Design the rod of an air cylinder with 125 mm stroke, for washed-down machines. Datum is the shoulder behind its end thread, which is M10x1.25, 22 mm long, for the machine's load.

It slides in a 12.04 mm plastic bush, a rod seal and a scraper. Their free lips, 11.4 and 11.2 mm, must slip on over the threaded end. With the rod fully in, the scraper's lip is 8.5 mm behind the datum and must rest on the full round.

The piston has an 8 mm bore, is 34 mm long and bears on the rod 196.5 mm behind the datum, on a hub 11.08 mm across. An M8 nut with 17 mm of thread clamps it. Fitters need a hold for a spanner near the front end.

At 10 bar the rod pushes 804 N. It may also carry 2.5 kg on its tip, 183 mm from the bush's middle. Foam reaches the front. We need 5,000 a year.

The hung load bends the rod: 24.5 N × 183 mm is 4.5 N m, which is 27 MPa in a 12 mm rod. Cold-drawn 316 bar of 380 MPa yield carries that easily and resists the foam. The ends are turned and the running face ground to 11.95 mm, 0.09 mm under the bush.

Behind the datum a cone rises from 10.8 mm to full size over 1.5 mm. It starts smaller than both free lips, so they ride up it. The spanner flats are 10 mm across and run out with a 3 mm radius at 7.2 mm, 1.3 mm before the scraper's lip.

At the back the rod steps down to a 7.97 mm seat, which leaves a shoulder for the piston's hub. The seat is 47.5 mm long: 34 mm for the piston and 13.5 mm in the nut, about 1.5 diameters of full thread after the chamfers.

The model, in build123d:

```python
"""Piston rod."""

import math
from build123d import *

STROKE = 125
EXTENDED = 29  # how far the rod stands out of its retracted place
DRILL_POINT = 140
SPIGOT_L = 12
FRONT_L = 50
ROD_D, ROD_PLAY = 12, 0.05
TIP_D = 10
TIP_L = 22
TIP_CHAMFER = 0.9
TIP_NECK, TIP_NECK_W = 8.2, 2.65
FLATS, FLATS_L, FLATS_R = 10, 5, 3
ROD_LEAD, ROD_LEAD_D = 1.5, 10.8  # smaller than the free lips that pass it
ROD_PROUD = 11  # retracted hard on the buffer, the flats stay clear of the scraper
STUB_D = 8
STUB_PLAY = 0.03
CENTRE_D = 3
STUB_PAST = 13.5
FLANGE_AT = 12
HUB_AT = 14.5
HUB_L = 2.5
BUFFER_T = 3.5
HALF_L = HUB_AT + HUB_L
BUFFER_FACE = FLANGE_AT + BUFFER_T
BARREL_L = 2 * SPIGOT_L + 2 * BUFFER_FACE + STROKE
REAR_AT = FRONT_L + BARREL_L
ROD_AT = -ROD_PROUD - EXTENDED
PISTON_AT = REAR_AT - SPIGOT_L - BUFFER_FACE - EXTENDED
ROD_L = PISTON_AT - HALF_L - ROD_AT
STUB_L = 2 * HALF_L + STUB_PAST


def half_section(*corners):
    """Half of a round piece's section, from its corners as (diameter, z)."""
    with BuildSketch(Plane.XZ) as section:
        Polygon(*[(d / 2, z) for d, z in corners], align=None)
    return section.sketch


def circle_at(piece, d, z):
    """The round edge of that diameter at that height."""
    return [e for e in piece.edges().filter_by(GeomType.CIRCLE) if abs(2 * e.radius - d) < 1e-3 and abs(e.arc_center.Z - z) < 1e-3]


def taper(length, degrees):
    """What a cone of that half angle gains in diameter."""
    return 2 * length * math.tan(math.radians(degrees))


def point(d, angle=DRILL_POINT):
    """Length of a drill's point."""
    return d / taper(1, angle / 2)


running, stub, end = ROD_D - ROD_PLAY, STUB_D - STUB_PLAY, ROD_L + STUB_L
with BuildPart() as rod:
    revolve(half_section(
        (0, -TIP_L), (TIP_D, -TIP_L), (TIP_D, -TIP_NECK_W), (TIP_NECK, -TIP_NECK_W), (TIP_NECK, 0), (ROD_LEAD_D, 0),
        (running, ROD_LEAD), (running, ROD_L), (stub, ROD_L), (stub, end), (CENTRE_D, end), (0, end - point(CENTRE_D, 60))))
    chamfer(circle_at(rod, TIP_D, -TIP_L) + circle_at(rod, stub, end), TIP_CHAMFER)
    # Spanner flats
    with BuildSketch(Plane.YZ):
        with Locations(*[(side * (FLATS + ROD_D) / 2, -TIP_NECK_W) for side in (-1, 1)]):
            RectangleRounded(ROD_D, TIP_NECK_W + FLATS_L + FLATS_R, FLATS_R, align=(Align.CENTER, Align.MIN))
    extrude(amount=ROD_D, both=True, mode=Mode.SUBTRACT)

result = rod.part
```
